We need a holder for the fixed half of a power plug, inside the inner end of a drone's arm socket. The plug carries 44.4 V and 15 A.

Datum: the socket's axis and its inner end face. The holder sits in a recess 37 mm in diameter and 2 mm deep, with a 36 mm bore beyond it. A slot 3.1 mm wide in the recess wall, toward +y, lines up with the socket's key; the plug must keep that angle. The plug body is 8 mm in x by 18.4 mm in y, with 2 mm corners, and is centred.

Two prongs of a frame rib, 1.5 mm thick in y, pass through the same plane along ±x, from 10 mm off the axis outward. They slide by about 2 mm. The arm enters the bore like a piston, so trapped air must get out. Expect damp. 1,200 a year.

The part has to insulate, hold an angle and let two prongs and some air through. Phenolic laminate does the first, and a 2 mm sheet fills the recess exactly. Routing it needs no tool of its own.

The disc is 36.9 mm across, which leaves a thin bond line in the 37 mm recess, and it lands on the step to the 36 mm bore. An ear 3 mm wide stands 0.9 mm proud and enters the 3.1 mm slot, so the disc can't be bonded in at the wrong angle. A rounded relief on each side of the ear lets the cutter reach its root.

The opening is 8.1 x 18.5 mm, 0.05 mm a side for adhesive. Two slots 5 mm wide start 9 mm from the axis and run out to the edge. The 1.5 mm prongs slide in them without touching, and the rest of their width is the air vent.

CAD program (build123d, mm):

```python
"""Socket carrier. Its vents are open to the edge: the rib's fork passes through them."""

from build123d import *

GLUE = 0.1
LEAD_IN = 0.5
KEY_D = 3
SOCKET_CARRIER_D, CARRIER_EAR, EAR_RELIEF, VENT_D, VENT_AT = 37, 0.9, 4, 5, 11.5
MR60 = (18.4, 8)
SHEET = 2
d = SOCKET_CARRIER_D
seat = GLUE / 2
notched = True

r = d / 2 - GLUE / 2
with BuildPart() as part:
    with BuildSketch():
        Circle(r)
        Rectangle(KEY_D, r + CARRIER_EAR, align=(Align.CENTER, Align.MIN))
        with Locations((0, r)), GridLocations(KEY_D + EAR_RELIEF, 0, 2, 1):
            SlotCenterToCenter(2 * LEAD_IN, EAR_RELIEF, rotation=90, mode=Mode.SUBTRACT)
        RectangleRounded(MR60[1] + 2 * seat, MR60[0] + 2 * seat, 2 + seat, mode=Mode.SUBTRACT)
        with Locations((VENT_AT, 0), (-VENT_AT, 0)):
            Circle(VENT_D / 2, mode=Mode.SUBTRACT)
        if notched:
            with PolarLocations(VENT_AT, 2):
                Rectangle(r, VENT_D, align=(Align.MIN, Align.CENTER), mode=Mode.SUBTRACT)
    extrude(amount=SHEET)

result = part.part
```
